This bracket holds a low-profile PCIe network card to the chassis and frames its two ports; 20,000 a year. Sizes in mm: x inward from its outer face, y up from the card's contact edge, z from the board's component face.
- PCIe outline: 79.2 x 18.42 x 0.86, tongue 10.2 wide, top tab seated at y 68.1 with a 4.4 screw slot; earthed there.
- Board: edge at x 1.4, back at z −1.57. M3 x 4 screws come through it from the front at x 9.2, y 9.35 and 63.25. Nothing below z −4.24.
- Ports at y 26.6 and 46.6: windows 15.25 x 10.4, centred at z 4.9. In each, a latch up to 5.7 wide must swing down and stop at z −0.64.
- Light pipe noses, 1.7 across, at z 12.2, 3 either side of each port's middle.
- Cooling air leaves through it.
- It slides on along x from outside, over ports and noses.

The standard fixes most of the outline, so the work lies in the fixings and openings. DC01 steel folds and draws well. A progressive die makes the whole part, which is then nickel-plated for a good earth contact.

Two lugs, 7.4 mm wide, fold behind the board. Their inside bend radius of 0.45 mm ends at x 1.31, just short of the board's edge. The sheet alone would give the screws 1.7 turns, so collars are drawn 1 mm further and tapped M3: 1.86 mm of thread, 3.7 turns.

Each window's sill lies at z −0.3, too high for the latch, so it has a dip 6.6 mm wide at the stop height. Light holes of 2.2 mm leave 0.25 mm round the noses. Fifteen 3 mm vents fill the space beside the ports, with 1.4 mm between them.

A folded flange along the front edge stiffens the pierced face, and a dimple in the top tab presses on the chassis for earth. Relief slots end the folds cleanly.

The part in CadQuery (millimetres):

```python
"""Bracket."""

import cadquery as cq
from math import cos, radians, sin, tan

BOARD_T = 1.57
KEY_X = 57.65
SCREWS = [(7.8, 9.35), (7.8, 63.25)]
MOUTH_X, PORTS_Y, PORT_PITCH = -4.2, 36.6, 20
PORTS = [(MOUTH_X, PORTS_Y + side * PORT_PITCH / 2) for side in (-1, 1)]
CAGE_T = 0.25
FLOOR_TOP = 0.5
LATCH_ROOT = 12
LATCH_RISE, LATCH_SWING = 4, 9.5  # degrees: the latch's rise into the port at rest, and its swing down from there to the stop
PIPE_Z = 12.2
NOSE_Y = 3
BRACKET_X = KEY_X - 59.05
BRACKET_L, BRACKET_W, BRACKET_T, BRACKET_R = 79.2, 18.42, 0.86, 0.7
TOP_Y, BACK_Z = 68.1, -BOARD_T - BRACKET_T
TIP_Y, FRONT_Z = TOP_Y - BRACKET_L, BACK_Z + BRACKET_W
TONGUE_W, TONGUE_L, TONGUE_BEND, TONGUE_ANGLE = 10.2, 7.75, 6.5, 5
TOP_L, TOP_Z, TIP_R = 12, (0.4, 18.5), 1.5
NOTCH_AT, NOTCH_W = (-6.8, 15.9), 4.4
DIMPLE_AT, DIMPLE_D, DIMPLE_H = (-8.8, 4), 1.4, 0.7
FLANGE_Y, FLANGE_W, RELIEF_W, RELIEF_D = (6.2, 63), 3.3, 1.5, 2.3
LUG_W, LUG_R, COLLAR_H, THREAD = 7.4, 3, 1, 3  # the highest collar that the sheet gives: 3.7 turns, for 0.4 Nm
LUG_BEND_R = 0.45  # clears the board's edge
WINDOW = (15.25, 10.4)  # SFP bezel opening
WINDOW_R, WINDOW_Z, LIGHT_D = 0.45, 4.9, 2.2
AIR_D, AIR_PITCH, AIR_Y = 3, 4.4, 20.7  # vents beside the ports, from their middle
STOP_W, STOP_RAMP = 6.6, 0.4  # dip in the window's sill that stops the latch tongue
STOP_Z = FLOOR_TOP - CAGE_T - (MOUTH_X + LATCH_ROOT - BRACKET_X) * tan(radians(LATCH_SWING - LATCH_RISE))


def outline(corners):
    """A face from corners (x, y) and rounded corners (x, y, radius)."""
    points = [c[:2] for c in corners]
    face = cq.Sketch().polygon(points + points[:1])
    for x, y, r in (c for c in corners if len(c) == 3):
        face = face.reset().vertices(cq.selectors.NearestToPointSelector((x, y, 0))).fillet(r)
    return face.reset()


def about(middle, width):
    return middle - width / 2, middle + width / 2


MID, LUG_X = BRACKET_T / 2, SCREWS[0][0] - BRACKET_X
LUGS_Y = [about(y, LUG_W) for _, y in SCREWS]
LIGHTS = [(y + side * NOSE_Y, PIPE_Z) for _, y in PORTS for side in (-1, 1)]
AIR_HOLES = [(PORTS_Y + side * (AIR_Y + i * AIR_PITCH), BACK_Z + BRACKET_W / 2 + j * AIR_PITCH)
             for side, rows in ((-1, 3), (1, 2)) for i in range(rows) for j in (-1, 0, 1)]
FOLDS = [(FLANGE_Y, FRONT_Z, -1, FLANGE_W, BRACKET_R),
         *[(ys, BACK_Z, 1, LUG_X + LUG_W / 2, LUG_BEND_R) for ys in LUGS_Y]]  # span, edge, way inward, reach, radius


def window(y):
    """Corners of a port's window, as (y, z, radius)."""
    sill, head = about(WINDOW_Z, WINDOW[1])
    half = [(STOP_W / 2, STOP_Z), (STOP_W / 2 + STOP_RAMP, sill), (WINDOW[0] / 2, sill), (WINDOW[0] / 2, head)]
    return [(y + side * u, z, WINDOW_R) for side in (1, -1) for u, z in half[::side]]


def bent_sheet():
    """The sheet bent at the tongue and the top tab, over the bracket's full height."""
    lean = radians(TONGUE_ANGLE)
    tip_x, bend_y = MID - TONGUE_BEND * tan(lean), TIP_Y + TONGUE_BEND
    dx, dy, miter = MID * cos(lean), MID * sin(lean), MID * tan(lean / 2)
    outer = BRACKET_R + BRACKET_T
    profile = outline([(tip_x - dx, TIP_Y + dy), (tip_x + dx, TIP_Y - dy), (BRACKET_T, bend_y - miter, outer),
                       (BRACKET_T, TOP_Y + BRACKET_T, outer), (-TOP_L, TOP_Y + BRACKET_T), (-TOP_L, TOP_Y),
                       (0, TOP_Y, BRACKET_R), (0, bend_y + miter, BRACKET_R)])
    return cq.Workplane("XY", origin=(0, 0, BACK_Z)).placeSketch(profile).extrude(TOP_Z[1] - BACK_Z)


def bracket_face():
    """The bracket seen along x, as (y, z): tongue, bend reliefs, port windows, light holes and vents."""
    tongue0, tongue1 = about(BACK_Z + BRACKET_W / 2, TONGUE_W)
    narrow, step, inset = TIP_Y + TONGUE_L, FLANGE_Y[1] + RELIEF_W, LUGS_Y[1][1]
    wide = narrow + tongue0 - BACK_Z
    plane = cq.Workplane("YZ")
    face = plane.placeSketch(
        outline([(TIP_Y, tongue0, TIP_R), (narrow, tongue0, 0.5), (wide, BACK_Z, 0.5), (inset, BACK_Z), (inset, TOP_Z[0]),
                 (TOP_Y + BRACKET_T, TOP_Z[0]), (TOP_Y + BRACKET_T, TOP_Z[1]), (step + TOP_Z[1] - FRONT_Z, TOP_Z[1], 0.5),
                 (step, FRONT_Z), (wide, FRONT_Z, 0.5), (narrow, tongue1, 0.5), (TIP_Y, tongue1, TIP_R)])
    ).extrude(TOP_L, both=True)
    for (y0, y1), edge, *_ in FOLDS:
        face = face.cut(plane.pushPoints([((y0 + y1) / 2, edge)]).rect(y1 - y0, 2 * RELIEF_D).extrude(TOP_L, both=True))
        face = face.cut(
            plane.pushPoints([(y0 - RELIEF_W / 2, edge), (y1 + RELIEF_W / 2, edge)])
            .slot2D(2 * RELIEF_D, RELIEF_W, 90)
            .extrude(TOP_L, both=True)
        )
    for _, y in PORTS:
        face = face.cut(plane.placeSketch(outline(window(y))).extrude(TOP_L, both=True))
    for places, d in ((LIGHTS, LIGHT_D), (AIR_HOLES, AIR_D)):
        face = face.cut(plane.pushPoints(places).circle(d / 2).extrude(TOP_L, both=True))
    return face


def fold(span, edge, inward, reach, r):
    """A right-angled fold along an edge of the bracket, out to x = reach."""
    root, inside = edge + inward * RELIEF_D, edge + inward * BRACKET_T
    profile = outline([(0, root), (BRACKET_T, root), (BRACKET_T, inside, r), (reach, inside),
                       (reach, edge), (0, edge, r + BRACKET_T)])
    return cq.Workplane("XZ", origin=(0, span[1], 0)).placeSketch(profile).extrude(span[1] - span[0])


def dimple(y):
    return cq.Workplane(obj=cq.Solid.makeCone(
        DIMPLE_D / 2 + DIMPLE_H, DIMPLE_D / 2, DIMPLE_H,
        cq.Vector(DIMPLE_AT[0], y, DIMPLE_AT[1]), cq.Vector(0, -1, 0)))


bracket = bent_sheet().intersect(bracket_face())

# top tab: round corners, the chassis screw's notch, and an earthing dimple
bracket = bracket.edges("|Y").edges("<X").fillet(TIP_R)
notch = (
    cq.Workplane("XZ", origin=(0, TOP_Y, 0))
    .center(NOTCH_AT[0], NOTCH_AT[1] + NOTCH_W)
    .slot2D(3 * NOTCH_W, NOTCH_W, 90)
    .extrude(-BRACKET_T)
)
bracket = bracket.cut(notch).union(dimple(TOP_Y)).cut(dimple(TOP_Y + BRACKET_T))

# stiffening flange, and two lugs with tapped collars behind the board
for item in FOLDS:
    bracket = bracket.union(fold(*item))
bracket = bracket.edges("|Z").edges(">X").fillet(LUG_R)
collars = cq.Workplane("XY", origin=(0, 0, BACK_Z)).pushPoints([(LUG_X, y) for _, y in SCREWS])
bracket = bracket.union(collars.circle((THREAD + BRACKET_T) / 2).extrude(-COLLAR_H))
bracket = bracket.cut(collars.circle(THREAD / 2).extrude(2 * COLLAR_H, both=True))

result = bracket
```
